- Earth connection between the upper and lower frame of a transformer; 600 a year.
- Datum: the core's middle at floor level; x to the right, y to the rear, in mm.
- It meets the undersides of two steel beams at heights 135 and 897, with one M12 bolt in each at x -530, y 135.
- Fault current: 7.6 kA for 2 s. Steel needs I x √t / 78, in mm².
- A 10 kV resin coil stands near, from height 247 to 837. Its rounded end has a radius of 166 about x -360, y 62. Stay 90 from its side and 50 from its top rim.
- Its side away from the coil carries a cable trunking 20 wide from height 210 to 840 (three M4 screws, one 5.8 mm cable inside) and above it a bracket with M5 screws at 851 and 866.
- Nothing may reach beyond x -700.

The fault needs 7,600 x √2 / 78 = 138 mm². Flat S235 bar of 30 x 8 has 240, and 200 beside the M5 threads; at the bolt holes the current is already passing into the beams. The bar is also wide enough for the trunking.

A straight bar between the two bolts would pass too near the coil, so this one bows out. Two arms lead to an upright whose inner face is 85 from the bolts' axis. Pointing straight back, it would come within 55 of the resin. Turned 55° toward the left, it stays 101 off, well inside the width limit. The upper arm stays 52 from the coil's top rim. A hexagon bolt's head under it would come within about 40, and so miss the 50 by 10. The upper hole therefore has a 90° countersink 27 wide in the arm's underside, where a countersunk M12 screw lies flush. The flat is 30 wide to hold this countersink; for the fault current alone, 25 would do.

Two bends of 12 inside radius form it. The bolt holes are 14, drilled in a jig with the M4 and M5 threads. The M4 threads lie 3.5 off the middle, so the cable passes beside the screw heads. Zinc plating, not paint, lets the bolted faces conduct; the beams are masked there when they are painted.

CAD program (build123d, mm):

```python
"""Bonding bar."""

from build123d import *

TUBE_H = 80
UPPER_Z, LOWER_Z = 937, 175
UPPER_BOTTOM = UPPER_Z - TUBE_H / 2
LOWER_BOTTOM = LOWER_Z - TUBE_H / 2
BOND_W, BOND_T, BOND_BEND, BOND_END = 30, 8, 12, 15  # 7.6 kA for 2 s needs 140 mm2 of steel
BOND_SINK_D, BOND_SINK_ANGLE = 27, 90  # a countersunk M12 lies flush; a hexagon head would come 10 too near the coil's top rim
BOND_REACH = 85
TRUNK_Z = (210, 840)
TRUNK_END = 10
TRUNK_SCREW_Z = (TRUNK_Z[0] + TRUNK_END, sum(TRUNK_Z) / 2, TRUNK_Z[1] - TRUNK_END)
TRUNK_SCREW_X = -3.5
PANEL_BOLT = 5
PANEL_BOLT_Z = (851, 866)
M12_HOLE = 14
PAN_THREAD = 4


def rear_face(x, y, z):
    """A seat on a face that looks to the rear."""
    return Location(Plane((x, y, z), x_dir=(-1, 0, 0), z_dir=(0, 1, 0)))


def under_face(x, y, z):
    """A seat on a face that looks down."""
    return Location((x, y, z), (180, 0, 0))


def bent_bar(points, radius, width, thickness, cover=0):
    """Flat bar along a centre line of (y, z) points; radius is the inside one, and cover a sleeve's wall."""
    with BuildPart() as bar:
        with BuildLine(Plane.YZ) as path:
            FilletPolyline(*points, radius=radius + thickness / 2)
        start, second = (Vector(0, *point) for point in points[:2])
        with BuildSketch(Plane(start, x_dir=(1, 0, 0), z_dir=second - start)):
            Rectangle(width + 2 * cover, thickness + 2 * cover)
        sweep(path=path.wire())
    return bar.part


def bond_path():
    """A bow from the underside of the lower beam to that of the upper one; the origin is on the floor, under its two bolts, and the arms run along y, as before the turn of 55 degrees to the left."""
    out, low, high = BOND_REACH + BOND_T / 2, LOWER_BOTTOM - BOND_T / 2, UPPER_BOTTOM - BOND_T / 2
    return [(-BOND_END, low), (out, low), (out, high), (-BOND_END, high)]


with BuildPart() as bar:
    add(bent_bar(bond_path(), BOND_BEND, BOND_W, BOND_T))
    with Locations((0, 0, LOWER_BOTTOM)):
        Hole(M12_HOLE / 2, BOND_T)
    with Locations(under_face(0, 0, UPPER_BOTTOM - BOND_T)):
        CounterSinkHole(M12_HOLE / 2, BOND_SINK_D / 2, BOND_T, BOND_SINK_ANGLE)
    with Locations([rear_face(TRUNK_SCREW_X, BOND_REACH + BOND_T, z) for z in TRUNK_SCREW_Z]):
        Hole(PAN_THREAD / 2, BOND_T)
    with Locations([rear_face(0, BOND_REACH + BOND_T, z) for z in PANEL_BOLT_Z]):
        Hole(PANEL_BOLT / 2, BOND_T)

result = bar.part
```
